A lid latch is screwed on the outside of a thin plastic body shell, and something behind the wall has to hold its screws. The wall is 1.5 mm polycarbonate. Its inner face is curved both ways: 133.5 mm radius in the upright section, and about 193 mm round the body. Four screws of 2.2 x 9.5 mm come through it on a pattern 25 mm wide and 12 mm high, after passing the 2.5 mm base of the latch. The latch pulls with up to 30 N. Rain must not get in along the screws. One drone needs one, so 200 a year.

The piece must give four small screws enough thread and spread their pull over a weak wall. Its outer face follows the double curve of the shell, so that the whole face can be glued; the glue seals the joint round each screw hole, but not the hole itself. Such a face at 200 a year suits printing in PA12 powder, with no mould.

It measures 34 x 19 mm. The inner face is flat, so the thickness runs from 8 mm in the middle to about 7 mm at the corners. After the latch base and the wall, about 5 mm of each screw is left in nylon. Its point takes nearly 2 mm of that, so about 3 mm bites with full thread. At a cautious 10 MPa in shear that holds some 200 N a screw, against 30 N on all four. The pilot holes are 1.8 mm for thread-forming screws and end 1 mm short of the inner face, since rain could follow the threads through open holes into the body. Cut 11 mm deep from the outer face of the latch base, they leave 1.5 mm beyond the screw's tip. These screws may come 0.8 mm too long, and even then they cannot bottom; in a piece 1 mm thinner, with holes 10 mm deep, a screw of 10.3 mm would. Blind holes keep powder from the printing, which is picked and blown out before the piece is glued in.

The model, in FreeCAD:

```python
"""Latch backing."""

import math
import FreeCAD as App
import Part
from FreeCAD import Vector

WALL = 1.5
PILOT_HOLE = 1.8  # for thread-forming screws of 2.2
BODY_R = 200.5
LEDGE, SHOULDER_R = 54, 135
FITTING_T = 2.5
BACKING_T = 7  # from the wall to the end of the pilot holes, in the middle; 1 mm more closes them
BASE_ANGLE, BASE_H = 17.5, 20  # where the latch base sits on the body's shoulder
LATCH_W = 34
LATCH_SCREWS = [(y, up) for y in (-12.5, 12.5) for up in (-6, 6)]


def polar(r, angle):
    return Vector(r * math.cos(math.radians(angle)), 0, r * math.sin(math.radians(angle)))


def wall_radius(z, inset=0.0):
    return BODY_R - SHOULDER_R + math.sqrt((SHOULDER_R - inset) ** 2 - z * z)


def drum(inset=0.0):
    """The round body's shoulder as a solid, from its widest point up to the ledge."""
    high = LEDGE - inset
    # drawn on the -x side, so that the seam stays clear of the latch
    foot, middle, edge = [Vector(-wall_radius(z, inset), 0, z) for z in (0, high / 2, high)]
    shoulder = Part.Arc(foot, middle, edge).toShape()
    rest = Part.makePolygon([edge, Vector(0, 0, high), Vector(0, 0, 0), foot])
    section = Part.Face(Part.Wire([shoulder] + rest.Edges))
    return section.revolve(Vector(0, 0, 0), Vector(0, 0, 1), 360)


# x across the latch, y up the shoulder, z out of the body
BASE_FACE = App.Placement(
    Vector(BODY_R - SHOULDER_R, 0, 0) + polar(SHOULDER_R + FITTING_T, BASE_ANGLE),
    App.Rotation(Vector(0, 1, 0), polar(1, BASE_ANGLE + 90), polar(1, BASE_ANGLE), "ZXY"),
)

width = LATCH_W
screws = LATCH_SCREWS

depth = FITTING_T + WALL + BACKING_T
height = BASE_H - 1
backing = Part.makeBox(width, height, BACKING_T + 2, Vector(-width / 2, -height / 2, -depth - 1))
corners = [e for e in backing.Edges if e.BoundBox.ZLength > 1]
backing = backing.makeFillet(2, corners)
for y, up in screws:
    backing = backing.cut(Part.makeCylinder(PILOT_HOLE / 2, depth, Vector(y, up, -depth)))  # blind, to keep rain out

backing = backing.transformed(BASE_FACE.toMatrix())
backing = backing.common(drum(WALL))

result = backing
Part.show(result)
```
